Design the front closure of a 200 m underwater vehicle, 20 a year. Measure forward from its seam with the hull tube. The tube is 160 mm outside; its bore is 137.6 mm for 25.5 mm, then 136 mm from 28 mm inward. Its end has six M4 threads, 12 deep, every 60° from horizontal on a 75.5 mm radius. M6 screws come through the tube 20 mm behind the seam on both sides and 12 mm behind it on top.

A 38 mm square camera board stands 37 mm ahead, its 14 mm lens reaching 57 mm. A satellite receiver under the crown reaches 57 mm from the axis and must see the sky. In front go a 32 x 8 mm window with a 27 x 1.5 mm seal and a 50 x 10 mm retainer (four M3 on 41 mm). Two lamps and, lowest between them, a charging socket sit 60° apart on a 47 mm radius: 20 mm heads, M10 x 1.5 stubs 16 long. Pressure is 2 MPa outside, at most 0.07 MPa inside.

The receiver has to see out and the sea must not corrode the cap, so it is acetal. Bar is turned in two chuckings, spigot and hollow first, then the dome; the screw scoops and lamp pockets are milled from the front.

The spigot is 135.8 mm by 44 mm, with two grooves for 3.5 mm cord starting at 28 and 36 mm. Both lie in the tube's 136 mm bore, where the rings are squeezed 0.7 mm, or 20 percent. The shoulder bears on the tube's end, so depth pressure bypasses the screws. They only face the inside pressure: 0.07 × π × 68² ≈ 1 kN over six M4.

Their heads sit 17 mm ahead of the seam in 8 mm scoops, so a 25 mm screw gets 8 mm of thread. Just ahead of the seam the hollow widens from the spigot's 118 mm to 132 mm, an undercut bored through the spigot; from 17 mm on it narrows in steps. An 11 mm floor carries the window seat 60 mm ahead, just clear of the lens, and a 10.5 mm ledge carries the lamp and socket threads.

The part in build123d (millimetres):

```python
"""Nose cap. x runs aft from the seam along the hull's axis, so all that lies ahead of the seam has a negative x; z is up."""

from math import cos, radians, sin
from build123d import *

CORE = {2.5: 2.05, 3: 2.5, 4: 3.3, 5: 4.2, 6: 5.0, 10: 8.5, 12: 10.5, 16: 14.5}  # tap drills
CLEAR = {2.5: 2.7, 3: 3.4, 4: 4.5, 5: 5.5, 6: 6.6}  # clearance holes
RUNOUT = 3  # drilled depth beyond a blind thread
EDGE = 0.5  # chamfer on edges and lead-ins
HULL_R, TUBE_L = 80, 380
SPIGOT_R, SPIGOT_L, SPIGOT_LEAD, CAVITY_R = 67.9, 44, (1.5, 0.8), 59
UNDERCUT = 1  # length of a ramp in a cap's hollow for each millimetre that it widens
GROOVE_R = 65.2
GROOVE_W = 4.8
GROOVE_AT = (28, 36)
BOLT_R = 75.5
SCOOP_D = 8
NOSE_BOLTS = range(0, 360, 60)
NOSE_SEAT = 17
PIN_X, PIN_DEPTH, PIN_HOLE = (20, TUBE_L - 20), 4.5, 6.5  # radial M6 screws
NOSE_STRAIGHT, NOSE_ROUND, NOSE_SLOPE = 11, 25, 33
NOSE_L, NOSE_TIP_R, NOSE_ARC = 70, 27, 160
NOSE_FLOOR, NOSE_FLOOR_R, NOSE_LEDGE, NOSE_LEDGE_R, NOSE_BAY, NOSE_BAY_R = 49, 25, 35.5, (30, 49.5), (8, 17), 66
LAMP_R = 47
LAMP_ANGLES = (210, 330)
LAMP_SEAT = 46
LAMP_D = 20
LAMP_THREAD = 16
CHARGE_ANGLE = 270
APERTURE = 20
RETAINER_D = 50
RETAINER_T = 10
RETAINER_PCD = 41
WINDOW_RING, WINDOW_THREAD, WINDOW_HOLE, APERTURE_L = (27, 1.5), 6.8, 7.6, 12
PORT_D = RETAINER_D + 1
FACE_GROOVE = {1.5: (2.1, 1.1), 2: (2.7, 1.5)}  # width and depth for each cord
TOP_SCREW_X = (12, 358)
UP = (Align.CENTER, Align.CENTER, Align.MIN)
DOWN = (Align.CENTER, Align.CENTER, Align.MAX)


def polar(radius, angle):
    return radius * cos(radians(angle)), radius * sin(radians(angle))


def retainer_holes():
    return [polar(RETAINER_PCD / 2, angle) for angle in range(45, 360, 90)]


def outline(points, plane=Plane.XY):
    """A closed sketch. A point with a third number is reached by an arc of that radius, clockwise if positive."""
    with BuildSketch(plane) as sketch:
        with BuildLine():
            for start, end in zip(points, [*points[1:], points[0]]):
                if len(end) == 3:
                    RadiusArc(start[:2], end[:2], end[2])
                else:
                    Line(start[:2], end)
        make_face()
    return sketch.sketch


def hole(d, depth, point=True, sink=0):
    """A drilled hole down from z = 0, with the drill's point and, if asked, a 90 degree countersink."""
    mouth = [(sink / 2, 0), (d / 2, (d - sink) / 2)] if sink else [(d / 2, 0)]
    with BuildPart() as tool:
        revolve(outline([(0, 0), *mouth, (d / 2, -depth), (0, -depth - 0.3 * d * point)], Plane.XZ), Axis.Z)
    return tool.part


def tapped(d, thread, depth=None, point=True):
    """A blind tapped hole down from z = 0."""
    with BuildPart() as tool:
        Cylinder(d / 2, thread, align=DOWN)
        add(hole(CORE[d], depth or thread + RUNOUT, point))
    return tool.part


def face_groove(bore, cord):
    """The groove of a face O-ring, down from z = 0."""
    width, depth = FACE_GROOVE[cord]
    with BuildPart() as tool:
        Cylinder((bore + cord + width) / 2, depth, align=DOWN)
        Cylinder((bore + cord - width) / 2, depth, align=DOWN, mode=Mode.SUBTRACT)
    return tool.part


def window_seat():
    """Aperture, O-ring groove and four tapped holes, down from the seat at z = 0."""
    with BuildPart() as tool:
        Cylinder(PORT_D / 2, RETAINER_T + 1, align=UP)
        Cylinder(APERTURE / 2, APERTURE_L, align=DOWN)
        add(face_groove(*WINDOW_RING))
        with Locations(*retainer_holes()):
            add(tapped(3, WINDOW_THREAD, WINDOW_HOLE, point=False))
    return tool.part


def axial(x, y, z, way):
    """A place whose z axis points along the hull, aft (1) or forward (-1)."""
    return Plane((x, y, z), x_dir=(0, 1, 0), z_dir=(way, 0, 0)).location


def radial(x, angle, radius):
    """A place whose z axis points out from the hull's axis."""
    return Plane((x, *polar(radius, angle)), x_dir=(1, 0, 0), z_dir=(0, *polar(1, angle))).location


def spigot(way, mouth_r):
    """Outline of a cap's spigot from its shoulder to its end, with both O-ring grooves."""
    grooves = [point for at in GROOVE_AT for point in ((at, SPIGOT_R), (at, GROOVE_R), (at + GROOVE_W, GROOVE_R), (at + GROOVE_W, SPIGOT_R))]
    points = [(0, HULL_R - EDGE), (0, SPIGOT_R), *grooves, (SPIGOT_L - SPIGOT_LEAD[0], SPIGOT_R), (SPIGOT_L, SPIGOT_R - SPIGOT_LEAD[1]), (SPIGOT_L, mouth_r + EDGE), (SPIGOT_L - EDGE, mouth_r)]
    return [(way * x, r) for x, r in points]


def pin_holes(end, seam):
    """Where the radial screws enter the front (0) or the rear (1) spigot."""
    return [radial(x - seam, angle, SPIGOT_R) for x, angle in ((PIN_X[end], 0), (PIN_X[end], 180), (TOP_SCREW_X[end], 90))]


def nose_skin():
    """Outside of the nose from the seam to the tip."""
    knee = (-NOSE_STRAIGHT - NOSE_ROUND * sin(radians(NOSE_SLOPE)), HULL_R - NOSE_ROUND * (1 - cos(radians(NOSE_SLOPE))))
    return [(-EDGE, HULL_R), (-NOSE_STRAIGHT, HULL_R), (*knee, -NOSE_ROUND), (-NOSE_L, NOSE_TIP_R, -NOSE_ARC)]


def nose_hollow():
    """Inside of the nose from its mouth to its floor; the ledge carries the lamps."""
    back, front = NOSE_BAY
    bay = [(UNDERCUT * (NOSE_BAY_R - CAVITY_R) - back, CAVITY_R), (-back, NOSE_BAY_R), (-front, NOSE_BAY_R)]
    return [*bay, (-NOSE_LEDGE, NOSE_LEDGE_R[1]), (-NOSE_LEDGE, NOSE_LEDGE_R[0]), (-NOSE_FLOOR, NOSE_FLOOR_R)]


def lamp_port():
    """Pocket and M10 x 1.5 thread, about the seat at z = 0."""
    with BuildPart() as tool:
        Cylinder(LAMP_D / 2 + EDGE, NOSE_L, align=UP)
        Cylinder(5, LAMP_THREAD, align=DOWN)
    return tool.part


with BuildPart() as nose:
    inside = [(-NOSE_L, 0), (-NOSE_FLOOR, 0), *reversed(nose_hollow())]
    revolve(outline([*reversed(spigot(1, CAVITY_R)), *nose_skin(), *inside]), Axis.X)
    with Locations(axial(RETAINER_T - NOSE_L, 0, 0, -1)):
        add(window_seat(), mode=Mode.SUBTRACT)
    with Locations(*[axial(-NOSE_SEAT, *polar(BOLT_R, a), -1) for a in NOSE_BOLTS]):
        Cylinder(SCOOP_D / 2, NOSE_L, align=UP, mode=Mode.SUBTRACT)
        Cylinder(CLEAR[4] / 2, NOSE_SEAT, align=DOWN, mode=Mode.SUBTRACT)
    with Locations(*[axial(-LAMP_SEAT, *polar(LAMP_R, a), -1) for a in (*LAMP_ANGLES, CHARGE_ANGLE)]):
        add(lamp_port(), mode=Mode.SUBTRACT)
    with Locations(*pin_holes(0, 0)):
        add(hole(PIN_HOLE, PIN_DEPTH), mode=Mode.SUBTRACT)

result = nose.part
```
